This board covers a wall-hung bathroom cabinet and the shelf unit beside it, and carries the washbasin. Measure x from the cabinet's middle and y from the wall.

- Cabinet: x −350 to 350. Shelf unit: x 350 to 640. Drawer fronts reach y 440, 3 mm below the board.
- The board rests on the cabinet's sides and two rails between them, at y 82 to 98 (notched 90 mm wide at x 0) and y 340 to 420, and on the shelf unit's full lid.
- Basin foot: 558 × 376 mm, centred on x 0, rear edge at y 2. Under it a boss 70 mm wide hangs 19 mm down from y 86 to 246. Hoses and a socket for the tap's nut pass at about y 55.
- Cabinet sides take connector bolts at x ±342, y 130.
- 4 mm screws come up 12 mm from below at x −256, 0 and 256, y 380, and at x 415 and 575, y 67 and 355.

Stay within 60 mm of the units' ends and y 460. A 70 kg person may lean anywhere. Splashes are daily. 10,000 a year.

The board must carry a leaning person, let the plumbing through and survive water. I use 16 mm moisture-resistant MDF, melamine-faced on both sides, since the units below support it along their sides and rails.

It is sawn to 1028 × 443 mm, and 1 mm tape on all four edges brings it to 1030 × 445. That gives 20 mm of overhang at each end and 5 mm beyond the drawer fronts.

One routed slot, 90 mm wide from y 23 to 257, passes boss, hoses and socket. It clears the boss by about 9 mm or more, and its round ends suit the cutter. The basin hides it, but its raw wall must be varnished against leaks.

All fixing holes are blind and drilled from below: two of 5 mm for the connector bolts, 12.5 mm deep, and seven 2.8 mm pilots, 13 mm deep. At least 3 mm of board stays above them, so the visible face is unbroken.

The model, in FreeCAD:

```python
"""Top.

x = 0 is the board's middle, 145 mm to the right of the cabinet's. y = 0 is the wall,
and y is negative towards the front. z = 0 is the underside.
"""

import FreeCAD as App
import Part
from FreeCAD import Vector

T = 16
EDGING = 1
DEPTH, CABINET_W, SHELF_W = 422, 700, 290
TOP_W, TOP_D = 1030, 445
SETBACK = 1  # of the boards between the sides, at the front and below
INNER_W, SHELF_X = CABINET_W - 2 * T, (CABINET_W + SHELF_W) / 2
BOARD_D = DEPTH - SETBACK - EDGING
RAIL_W = 80
CUTOUT_W, CUTOUT_L, CUTOUT_X, CUTOUT_Y = 90, 234, -SHELF_W / 2, -140  # in the top, for waste and hoses
PILOT_D, PILOT_DEPTH = 5, 12.5  # for the connector bolts
SCREW_PILOT = 2.8
SCREW_PILOT_DEPTH = 13
TOP_CAM_Y = -130
TOP_SCREW_XS, LID_SCREW_GRID = (-256, 0, 256), (160, 288)
TOP_X = SHELF_W / 2  # the top's middle, from the cabinet's

CAM_BOLTS = [(hand * (INNER_W + T) / 2 - TOP_X, TOP_CAM_Y) for hand in (-1, 1)]
RAIL_SCREWS = [(x - TOP_X, RAIL_W / 2 - BOARD_D) for x in TOP_SCREW_XS]
LID_SCREWS = [
    (SHELF_X - TOP_X + i * LID_SCREW_GRID[0] / 2, -DEPTH / 2 + j * LID_SCREW_GRID[1] / 2)
    for i in (-1, 1)
    for j in (-1, 1)
]

top = Part.makeBox(
    TOP_W - 2 * EDGING,
    TOP_D - 2 * EDGING,
    T,
    Vector(EDGING - TOP_W / 2, EDGING - TOP_D, 0),
)

r = CUTOUT_W / 2
left, right = CUTOUT_X - r, CUTOUT_X + r
front, back = CUTOUT_Y - CUTOUT_L / 2 + r, CUTOUT_Y + CUTOUT_L / 2 - r
outline = Part.Wire([
    Part.LineSegment(Vector(right, front, 0), Vector(right, back, 0)).toShape(),
    Part.Arc(Vector(right, back, 0), Vector(CUTOUT_X, back + r, 0), Vector(left, back, 0)).toShape(),
    Part.LineSegment(Vector(left, back, 0), Vector(left, front, 0)).toShape(),
    Part.Arc(Vector(left, front, 0), Vector(CUTOUT_X, front - r, 0), Vector(right, front, 0)).toShape(),
])
cutout = Part.Face(outline).extrude(Vector(0, 0, T))

# Blind holes, drilled from below
bolt_holes = [Part.makeCylinder(PILOT_D / 2, PILOT_DEPTH, Vector(x, y, 0)) for x, y in CAM_BOLTS]
screw_holes = [
    Part.makeCylinder(SCREW_PILOT / 2, SCREW_PILOT_DEPTH, Vector(x, y, 0))
    for x, y in RAIL_SCREWS + LID_SCREWS
]

result = top.cut([cutout] + bolt_holes + screw_holes)
Part.show(result)
```
